Design the upper bearing and motor mount of a robot's vertical ball screw; 300 a year. Datum: the screw's axis, 46 mm in front of a back plate, at the lower face of its bearings (y up).

- Two angular contact bearings, 8 x 22 x 7 mm, y 0 to 14. A retaining ring, 44 mm across with four M3 screws on a 36 mm circle, clamps them from below.
- Above them, a collar, 11.5 mm across (y 14 to 20), a lock nut with a set screw, 14 mm across flats (y 20 to 26.5), and a coupling, 26 mm across (y 29 to 61). Nut and coupling are tightened with keys from the front.
- Motor on top: 40 mm flange, 30 mm pilot, M4 on a 46 mm circle, shaft 8 x 25 mm.
- Back plate: M5 screws at x ±17, y 10.5 and 56.5; 4 mm dowels at x ±17, y 33.5.
- Two M6 stop bolts hang below at x ±17, 22.5 mm from the plate.
- Peak thrust 537 N, either way. A cover's inner face is 90 mm from the plate.

Bearings and motor must share one axis, so both seats belong in one solid piece. At 300 a year I mill it from 6061 bar, 50 mm wide and 70 mm deep.

From below, a 22 mm seat takes the bearings against a shoulder 3 mm thick. The body starts at y 0.4, so the bearings stand out and the ring really clamps them. From above, a single 30 mm bore, 50 mm deep, is both the motor's pilot and the room for the coupling, with 2 mm all round.

The top face lies at y 67. The motor shaft then reaches down to y 42, right through the coupling's upper hub at 51 to 61. A front window, 22 x 42 mm, spans y 19 to 61 and gives hex keys access to the lock nut's set screw and the clamp screws. The nut itself can't be tightened from the front, as the brief asks: a 14 mm spanner's head is about 30 mm wide and doesn't pass the window. Turn the nut from above instead, with a deep socket about 20 mm across down the 30 mm bore, before coupling and motor go in.

Thrust acts 46 mm from the plate, and the M5 rows stand 46 mm apart. One row or the other, depending on the thrust's direction, is therefore pulled with 537 N, or 269 N a screw. Two dowels hold the alignment.

The part in CadQuery (millimetres):

```python
"""Z housing. The origin lies on the back plate's face, 46 mm behind the screw's axis; y runs up and z forward."""

import math
import cadquery as cq

AXES = {"+Y": (0, 1, 0), "-Y": (0, -1, 0), "-Z": (0, 0, -1)}
PITCH = {3: 0.5, 4: 0.7, 5: 0.8, 6: 1}
POINT = 0.18  # length of a 140 degree drill's point, in diameters
REAM_STOCK, REAM_SHORT = 0.2, 1.5
LEAD_IN = 0.5
DOWEL_DEPTH = 6
DOWEL_SLIP = 4.03


def grid(xs, ys, zs):
    return [(x, y, z) for x in xs for y in ys for z in zs]


def pair(size, middle=0):
    return [middle - size / 2, middle + size / 2]


def circle(d, angle):
    """Width and height of the rectangle that four holes on a bolt circle make."""
    return d * math.cos(math.radians(angle)), d * math.sin(math.radians(angle))


STOP_BOLT_THREAD = 9
BEARING_D, BEARING_W = 22, 7
MOTOR_PILOT, MOTOR_CIRCLE, MOTOR_SCREW = 30, 46, 4
WINDOW_R = 6.5
NIP = 0.4
Z_SCREW_Z = 46
Z_STOP_BOLTS = 34
Z_STOP_BOLT_Z = 22.5
Z_RETAINER_BORE = 17
Z_RETAINER_CIRCLE = 36
Z_HOUSING_W, Z_HOUSING_L, Z_HOUSING_TOP, Z_SHOULDER_T, Z_WINDOW, Z_WINDOW_Y = 50, 67, 70, 3, (22, 42), 40
Z_HOUSING_SCREWS, Z_WINDOW_DEPTH = (34, 46), 16


def bolt_circle(d, angle, y, z):
    across, high = circle(d, angle)
    return grid(pair(across), [y], pair(high, z))


Z_HOUSING_AT = grid(pair(Z_HOUSING_SCREWS[0]), pair(Z_HOUSING_SCREWS[1], Z_HOUSING_L / 2), [0])
Z_HOUSING_PINS = grid(pair(Z_HOUSING_SCREWS[0]), [Z_HOUSING_L / 2], [0])


def turned(steps):
    """A solid of revolution about z, from (diameter, z) corners."""
    return (
        cq.Workplane("XZ")
        .polyline([(d / 2, z) for d, z in steps])
        .close()
        .revolve(360, (0, 0, 0), (0, 1, 0))
    )


def facing(at, up):
    return cq.Location(cq.Plane(origin=at, normal=AXES[up]))


def bore(body, up, at, steps):
    """Cuts a stepped round hole: (diameter, depth) corners from its mouth inward."""
    tool = turned([(0, 0), *[(d, -depth) for d, depth in steps], *([(0, -steps[-1][1])] if steps[-1][0] else [])]).val()
    for spot in at:
        body = body.cut(cq.Workplane(obj=tool.moved(facing(spot, up))))
    return body


def seat(d, depth, start=0):
    """The corners of a bore with a lead-in."""
    return [(d + 2 * LEAD_IN, start), (d, start + LEAD_IN), (d, depth)]


def drilled(d, depth, pilot_d, pilot_depth):
    """The corners of a blind hole whose pilot drill runs deeper."""
    return [(d, 0), (d, depth), (pilot_d, depth), (pilot_d, pilot_depth), (0, pilot_depth + POINT * pilot_d)]


def tapped(d, depth):
    return drilled(d, depth, d - PITCH[d], depth + 3 * PITCH[d])


def reamed(d, depth):
    return drilled(d, depth, round(d - REAM_STOCK, 1), depth + REAM_SHORT)


bearings = 2 * BEARING_W
part = (
    cq.Workplane("XY", origin=(0, NIP, 0))
    .box(Z_HOUSING_W, Z_HOUSING_L - NIP, Z_HOUSING_TOP, centered=(True, False, False))
)
part = bore(part, "-Y", [(0, 0, Z_SCREW_Z)], seat(BEARING_D, bearings, NIP) + [(Z_RETAINER_BORE, bearings), (Z_RETAINER_BORE, Z_HOUSING_L)])
part = bore(part, "+Y", [(0, Z_HOUSING_L, Z_SCREW_Z)], seat(MOTOR_PILOT, Z_HOUSING_L - bearings - Z_SHOULDER_T))

# for the hex keys of the coupling's clamp screws and the lock nut's set screw
window = (
    cq.Workplane("XY", origin=(0, Z_WINDOW_Y, Z_HOUSING_TOP - Z_WINDOW_DEPTH))
    .rect(*Z_WINDOW)
    .extrude(Z_WINDOW_DEPTH)
    .edges("|Z")
    .fillet(WINDOW_R)
)
part = part.cut(window)

# back plate's screws and dowels
part = bore(part, "-Z", Z_HOUSING_AT, tapped(5, 11))
part = bore(part, "-Z", Z_HOUSING_PINS, reamed(DOWEL_SLIP, DOWEL_DEPTH + 1))

# motor, bearing retainer and stop bolts
part = bore(part, "+Y", bolt_circle(MOTOR_CIRCLE, 45, Z_HOUSING_L, Z_SCREW_Z), tapped(MOTOR_SCREW, 9))
part = bore(part, "-Y", bolt_circle(Z_RETAINER_CIRCLE, 45, NIP, Z_SCREW_Z), tapped(3, 9))
part = bore(part, "-Y", grid(pair(Z_STOP_BOLTS), [NIP], [Z_STOP_BOLT_Z]), tapped(6, STOP_BOLT_THREAD + 2))

result = part
```
